This plate carries the insert of one die-casting mould half and lines it up with the other. Datum: centre of the back, y rearward; mm.

Insert 294×143, 40 deep, (0,23.5); M12 screws (±115,70), (±69,−15.5); O-rings 12×2.5 (±93.5,80), (±41,67.5), (±93.5,−15.5), (±41,−31.5).
Sprue bush 14, head 30×15, (0,28).
Two slides 98×95×32, from front edge y −165, x ±75; cylinder brackets M10, 68×30, z 31.
Six slides, 42×42×32 with their stroke, (±35,130.5), (±184.5,−11.5), (±184.5,58.5); tails 20, cores 12 wide, 23 deep; stops M8, 18 apart, z 50.
Guide bushes 42 m6, 96 long, collar 47×6, on spacers 48×8 flush with the back: (±195,±134), rear right x 193.
Return pins 20, (±201,±81.5).
Clamp plate: M16 (±130,±138), dowels 12 (±155,±138).
Hoses G1/4; face fixings M10 (±136,115), (±165,−81.5).

Shot 1,200 kN; clamp 1,600 kN; side thrust 50 kN at one corner, halves within 0.05. 60 yearly.

The slides and flanks need accurate, fairly hard faces, so I mill the plate from pre-hardened P20 and grind it; no hardening follows to move the pockets.

The insert's pocket is blind, over a 50 mm floor. That holds 16 mm screw-head recesses, then 8 mm coolant lines centred 25 mm above the back, with 21 mm of steel over them. The shot loads the floor to 1,200,000 / 37,000 mm² = 32 MPa, in compression against the clamp plate.

The bushes reach 104 mm above the back. I let 15 mm bosses rise round them to 105 mm and use their flanks to centre the halves. At 10 degrees, a flank 0.01 mm full holds the faces only 0.06 mm apart. Side thrust puts 50,000 / 3,300 mm² = 15 MPa of shear on one boss.

The inner front coolant lines slant 7 degrees to part their 21 mm hose seats. The rear return holes cut into slide seats, so those slides need relief.

CAD program (FreeCAD, mm):

```python
"""Holder plate."""

import math
import FreeCAD as App
import Part
from FreeCAD import Vector

LENGTH, WIDTH = 450, 330
FACE = 90  # height of the parting face
CORNER = 2  # chamfer of the upright corners
RIM = 1.5  # chamfer of interlocks, slide pockets and back
MOUTH, BREAK = 1, 0.5  # chamfers of holes
LOCK_H, FLANK = 15, 10  # height, and slope of the flanks in degrees
BOSS_X, BOSS_Y, BOSS_R, ROOT_R = 74, 67, 34, 2
LUG_W, LUG_L = 38, 44
PRY, PRY_DEPTH = 29, 5  # step for a pry bar across each corner
TOP = FACE + LOCK_H
LEAN = LOCK_H * math.tan(math.radians(FLANK))
INSERT_L, INSERT_W, INSERT_R, INSERT_DEPTH, INSERT_Y = 294, 143, 11, 40, 23.5
SLIDE_X, SLIDE_W, SLIDE_L, SLIDE_R, SLIDE_DEPTH = 75, 98, 95, 7, 32
NOTCH_W, NOTCH_L = 44, 24
SEAT, SEAT_R, SEAT_DEPTH = 42, 6, 32  # the six seats for small core slides
SEAT_PITCH, SEAT_X, SEAT_Y = 70, 184.5, 130.5
TAIL_W, CORE_W, CHANNEL_DEPTH = 20, 12, 23  # channels from each seat to the edge and to the insert
FLOOR_R = 2.5  # between the walls and the floor of every pocket
FLOOR = FACE - INSERT_DEPTH
GUIDE_X, GUIDE_Y = 195, 134
OFFSET = 2  # the rear right bush stands nearer the middle, so that the posts refuse a reversed half
BUSH_D = 42
COLLAR_H = 6
SPACER_D = 48
SPACER_H = 8
VENT_W, VENT_DEPTH = 8, 2  # a slot through spacer and back lets out the air ahead of each pin
COLLAR_Z = SPACER_H + COLLAR_H
RETURN_D, RETURN_X, RETURN_Y = 20, 201, 81.5  # H7, for return pins or pull rods
RETURN_FREE_D, RETURN_FREE_L = 21, 45  # they run free behind their bearing length
LEAD_L, LEAD_ANGLE = 3, 30  # and are led in from the back
FIX_D, FIX_DEPTH, FIX_AT = 16, 30, [(136, 115), (165, -81.5)]  # with M10 under the counterbore
SPRUE_D, SPRUE_Y = 14, 28  # H7, for a hardened sprue bush
SPRUE_HEAD_D, SPRUE_HEAD_DEPTH = 30, 15
SCREW_D, SCREW_AT = 14.5, [(115, 70), (69, -15.5)]  # for the insert's screws ISO 4762 M12
HEAD_D, HEAD_DEPTH = 26, 16  # for their heads on hardened washers 24 x 2.5
M8, M10, M16 = (8, 1.25, 6.8, 12, 16), (10, 1.5, 8.5, 15, 20), (16, 2, 14, 30, 38)
STACK_X, STACK_Y = 130, 138  # M16, for the screws of the clamp plate or risers
DOWEL_X, DOWEL_D, DOWEL_DEPTH = 155, 12, 22  # H7, for their dowels ISO 8734 12 x 40
EYE_X, EYE_Z = 155, 45  # M16 in the long edges, for eyebolts DIN 580, clear of all slides
BRACKET_W, BRACKET_H, BRACKET_Z = 68, 30, 31  # four M10 under each slide pocket, for its cylinder bracket
STOP_PITCH, STOP_Z = 18, 50  # two M8 under each tail channel, for its slide's stop or bracket
WATER_D, RING_D, RING_DEPTH = 8, 17, 2  # seats for O-rings 12 x 2.5, which come with the insert
REAR_PORTS = [(93.5, 80), (41, 67.5)]
FRONT_PORTS = [(93.5, -15.5), (41, -31.5)]
SPLAYS = (0, 7)  # degrees by which their lines to the ends turn forward, to give the hoses room
WATER_Z, OVERRUN = 25, 5  # height of the lines, and how far a drill passes a junction
G14 = (13.16, 1.337, 11.8, 13, 17)  # port G1/4, ISO 228
SPOT_D, SPOT_DEPTH = 21, 2  # its flat seat
X, Y = LENGTH / 2, WIDTH / 2


def mirrored(places):
    return [(side * x, y) for x, y in places for side in (-1, 1)]


def four(x, y):
    return mirrored([(x, y), (x, -y)])


def at_height(places, z):
    return [App.Placement(Vector(x, y, z), App.Rotation()) for x, y in places]


def on_back(places):
    return [App.Placement(Vector(x, y, 0), App.Rotation(Vector(1, 0, 0), 180)) for x, y in places]


def on_long_edge(side, x, z):
    return App.Placement(Vector(x, side * Y, z), App.Rotation(Vector(0, 0, 1), Vector(0, side, 0)))


def on_end(side, y, z):
    return App.Placement(Vector(side * X, y, z), App.Rotation(Vector(0, 0, 1), Vector(side, 0, 0)))


def coolant_line(port, way, to_edge):
    """The seat of a floor port's hose port, looking outward, and the depth of the drilling behind it."""
    length = to_edge - SPOT_DEPTH
    seat = Vector(port[0], port[1], WATER_Z) + Vector(*way) * length
    return App.Placement(seat, App.Rotation(Vector(0, 0, 1), Vector(*way))), length + OVERRUN


GUIDES = [(x - OFFSET if x > 0 and y > 0 else x, y) for x, y in four(GUIDE_X, GUIDE_Y)]
RETURNS, DOWELS = four(RETURN_X, RETURN_Y), four(DOWEL_X, STACK_Y)
SLIDES = mirrored([(SLIDE_X, -Y)])
REAR_SEATS = [((side * SEAT_PITCH / 2, SEAT_Y), 90) for side in (-1, 1)]
END_SEATS = [((side * SEAT_X, INSERT_Y + row * SEAT_PITCH / 2), 90 - side * 90) for side in (-1, 1) for row in (-1, 1)]
SEATS = [App.Placement(Vector(x, y, 0), App.Rotation(Vector(0, 0, 1), angle))
         for (x, y), angle in REAR_SEATS + END_SEATS]
POCKETS = [([(0, INSERT_Y)], INSERT_L, INSERT_W, INSERT_R, INSERT_DEPTH),
           (SLIDES, SLIDE_W, 2 * SLIDE_L, SLIDE_R, SLIDE_DEPTH),
           ([centre for centre, _ in REAR_SEATS + END_SEATS], SEAT, SEAT, SEAT_R, SEAT_DEPTH)]
EYES = [on_long_edge(side, x, EYE_Z) for x, side in four(EYE_X, 1)]
BRACKETS = [on_long_edge(-1, x + dx, BRACKET_Z + dz) for x, _ in SLIDES for dx, dz in four(BRACKET_W / 2, BRACKET_H / 2)]
STOPS = [on_long_edge(1, x + k * STOP_PITCH / 2, STOP_Z) for (x, _), _ in REAR_SEATS for k in (-1, 1)] + [
    on_end(x / SEAT_X, y + k * STOP_PITCH / 2, STOP_Z) for (x, y), _ in END_SEATS for k in (-1, 1)]
EDGE_THREADS = [(EYES, M16), (BRACKETS, M10), (STOPS, M8)]
PORTS = mirrored(REAR_PORTS + FRONT_PORTS)
LINES = [coolant_line((x, y), (0, 1, 0), Y - y) for x, y in mirrored(REAR_PORTS)] + [
    coolant_line((side * x, y), (side * math.cos(a), -math.sin(a), 0), (X - x) / math.cos(a))
    for (x, y), a in zip(FRONT_PORTS, map(math.radians, SPLAYS)) for side in (-1, 1)]
LEAD_D = RETURN_FREE_D + 2 * LEAD_L * math.tan(math.radians(LEAD_ANGLE))
STEP_L = (RETURN_FREE_D - RETURN_D) / 2 / math.tan(math.radians(LEAD_ANGLE))


def countersunk(radius, mouth, depth):
    """Profile of a hole with a 90 degree countersink, from z = 0 downward."""
    return [(radius + mouth, 0), (radius, -mouth), (radius, -depth)]


def tapped_hole(size, pitch, drill, tapped, drilled, mouth=MOUTH, top=0):
    """Profile of what drill, countersink and tap take out, from z = top downward."""
    rim = [(size / 2 + mouth, top)] if mouth else []
    return rim + [(size / 2, top - mouth), (size / 2, top - tapped),
                  (drill / 2, top - tapped), (drill / 2, top - drilled)]


def drillings(profile, places):
    """Solids turned from a profile of (radius, z) points, one at each place."""
    outline = [(0, profile[0][1])] + profile + [(0, profile[-1][1])]
    points = [Vector(r, 0, z) for r, z in outline + outline[:1]]
    tool = Part.Face(Part.makePolygon(points)).revolve(Vector(0, 0, 0), Vector(0, 0, 1), 360)
    return [tool.transformed(place.toMatrix()) for place in places]


def rounded_rectangle(length, width, radius, z):
    x, y = length / 2 - radius, width / 2 - radius
    arcs = [Part.makeCircle(radius, Vector(cx, cy, z), Vector(0, 0, 1), 90 * k, 90 * k + 90)
            for k, (cx, cy) in enumerate([(x, y), (-x, y), (-x, -y), (x, -y)])]
    edges = []
    for arc, following in zip(arcs, arcs[1:] + arcs[:1]):
        edges += [arc, Part.makeLine(arc.Vertexes[-1].Point, following.Vertexes[0].Point)]
    return Part.Wire(edges)


def pocket_room(length, width, radius, depth):
    """What the mill takes out of a pocket, from the parting face downward."""
    room = Part.Face(rounded_rectangle(length, width, radius, FACE)).extrude(Vector(0, 0, -depth))
    return room.makeFillet(FLOOR_R, [e for e in room.Edges if abs(e.CenterOfMass.z - FACE + depth) < 0.01])


blank = Part.makeBox(LENGTH, WIDTH, TOP, Vector(-X, -Y, 0))
blank = blank.makeChamfer(RIM, [e for e in blank.Edges if abs(e.CenterOfMass.z - TOP / 2) > 1])

# Tapered corner bosses and lug on a slab, trimmed to the blank
boss = Part.makeLoft([
    rounded_rectangle(2 * BOSS_X, 2 * BOSS_Y, BOSS_R, FACE),
    rounded_rectangle(2 * (BOSS_X - LEAN), 2 * (BOSS_Y - LEAN), BOSS_R - LEAN, TOP)], True, True)
boss = boss.makeChamfer(RIM, [e for e in boss.Edges if abs(e.CenterOfMass.z - TOP) < 0.01])
plate = Part.makeBox(2 * LENGTH, 2 * WIDTH, FACE, Vector(-LENGTH, -WIDTH, 0))
plate = plate.multiFuse([boss.translated(Vector(x, y, 0)) for x, y in four(X, Y)]).removeSplitter()
roots = [e for e in plate.Edges if abs(e.CenterOfMass.z - FACE) < 0.01
         and abs(e.CenterOfMass.x) < LENGTH - 1 and abs(e.CenterOfMass.y) < WIDTH - 1]
plate = plate.makeFillet(ROOT_R, roots)
lug_profile = [(0, 0), (LUG_L, 0), (LUG_L - LEAN, LOCK_H), (0, LOCK_H), (0, 0)]
lug = Part.Face(Part.makePolygon([Vector(-LUG_W / 2, y - Y, FACE + z) for y, z in lug_profile]))
lug = lug.extrude(Vector(LUG_W, 0, 0))
lug_rim = [e for e in lug.Edges if abs(e.CenterOfMass.z - TOP) < 0.01 and e.CenterOfMass.y > 1 - Y]
lug = lug.makeChamfer(RIM, lug_rim)
plate = plate.fuse(lug).removeSplitter().common(blank)

# Pry steps and upright chamfers across the corners
for size, depth in ((PRY, PRY_DEPTH), (CORNER, TOP)):
    diamond = [(size, 0), (0, size), (-size, 0), (0, -size), (size, 0)]
    corner = Part.Face(Part.makePolygon([Vector(x, y, TOP) for x, y in diamond])).extrude(Vector(0, 0, -depth))
    plate = plate.cut([corner.translated(Vector(x, y, 0)) for x, y in four(X, Y)])

# Insert pocket, slide pockets and small seats
for centres, *sizes in POCKETS:
    room = pocket_room(*sizes)
    plate = plate.cut([room.translated(Vector(x, y, 0)) for x, y in centres])

# Rims of the slide pockets, and notches for the cylinder couplings
front_rims = [e for e in plate.Edges if abs(e.CenterOfMass.z - FACE) < 0.01
              and 1 - Y < e.CenterOfMass.y < SLIDE_L + 1 - Y
              and abs(abs(e.CenterOfMass.x) - SLIDE_X) < SLIDE_W / 2 + 1]
plate = plate.makeChamfer(RIM, front_rims)
plate = plate.cut([Part.makeBox(NOTCH_W, 2 * NOTCH_L, FACE, Vector(x - NOTCH_W / 2, y - NOTCH_L, 0))
                   for x, y in SLIDES])

# Channels of the small seats
tail = Part.makeBox(SEAT, TAIL_W, CHANNEL_DEPTH, Vector(0, -TAIL_W / 2, FACE - CHANNEL_DEPTH))
core = Part.makeBox(SEAT, CORE_W, CHANNEL_DEPTH, Vector(-SEAT, -CORE_W / 2, FACE - CHANNEL_DEPTH))
channel = tail.fuse(core)
plate = plate.cut([channel.transformed(seat.toMatrix()) for seat in SEATS])

# Holes from the parting side
holes = drillings(countersunk(BUSH_D / 2, BREAK, TOP), at_height(GUIDES, TOP))
holes += [Part.makeCylinder(RETURN_D / 2, TOP, Vector(x, y, 0)) for x, y in RETURNS]
holes += drillings(countersunk(FIX_D / 2, MOUTH, FIX_DEPTH) + tapped_hole(*M10, mouth=0, top=-FIX_DEPTH),
                   at_height(mirrored(FIX_AT), FACE))
for places, d in (([(0, SPRUE_Y)], SPRUE_D), (mirrored(SCREW_AT), SCREW_D)):
    holes += drillings(countersunk(d / 2, BREAK, FLOOR), at_height(places, FLOOR))
plate = plate.cut(holes)

# Recesses, vents, lead-ins and fixings in the back
recesses = drillings(countersunk(SPACER_D / 2, BREAK, COLLAR_Z)
                     + [(BUSH_D / 2 + MOUTH, -COLLAR_Z), (BUSH_D / 2, -COLLAR_Z - MOUTH)], on_back(GUIDES))
vent_l = LENGTH - 2 * GUIDE_X
recesses += [Part.makeBox(vent_l, VENT_W, VENT_DEPTH, Vector(x - vent_l / 2, y - VENT_W / 2, 0))
             for x, y in four(X, GUIDE_Y)]
recesses += drillings([(LEAD_D / 2, 0), (RETURN_FREE_D / 2, -LEAD_L), (RETURN_FREE_D / 2, -RETURN_FREE_L),
                       (RETURN_D / 2, -RETURN_FREE_L - STEP_L)], on_back(RETURNS))
recesses += drillings([(SPRUE_HEAD_D / 2, 0), (SPRUE_HEAD_D / 2, -SPRUE_HEAD_DEPTH),
                       (SPRUE_D / 2 + MOUTH, -SPRUE_HEAD_DEPTH), (SPRUE_D / 2, -SPRUE_HEAD_DEPTH - MOUTH)],
                      on_back([(0, SPRUE_Y)]))
recesses += [Part.makeCylinder(HEAD_D / 2, HEAD_DEPTH, Vector(x, y, 0)) for x, y in mirrored(SCREW_AT)]
recesses += drillings(countersunk(DOWEL_D / 2, MOUTH, DOWEL_DEPTH), on_back(DOWELS))
plate = plate.cut(recesses)

# Threads for the stack, the eyebolts, the cylinder brackets and the slide stops
for places, thread in [(on_back(four(STACK_X, STACK_Y)), M16), *EDGE_THREADS]:
    plate = plate.cut(drillings(tapped_hole(*thread), places))

# Coolant risers with their O-ring seats
riser = [(RING_D / 2, 0), (RING_D / 2, -RING_DEPTH), (WATER_D / 2, -RING_DEPTH),
         (WATER_D / 2, -(FLOOR - WATER_Z + OVERRUN))]
plate = plate.cut(drillings(riser, at_height(PORTS, FLOOR)))

# Coolant lines with their hose ports
for seat, depth in LINES:
    line = [(SPOT_D / 2, 2 * SPOT_DEPTH), (SPOT_D / 2, 0), *tapped_hole(*G14, mouth=0),
            (WATER_D / 2, -G14[-1]), (WATER_D / 2, -depth)]
    plate = plate.cut(drillings(line, [seat]))

result = plate.removeSplitter()
Part.show(result)
```
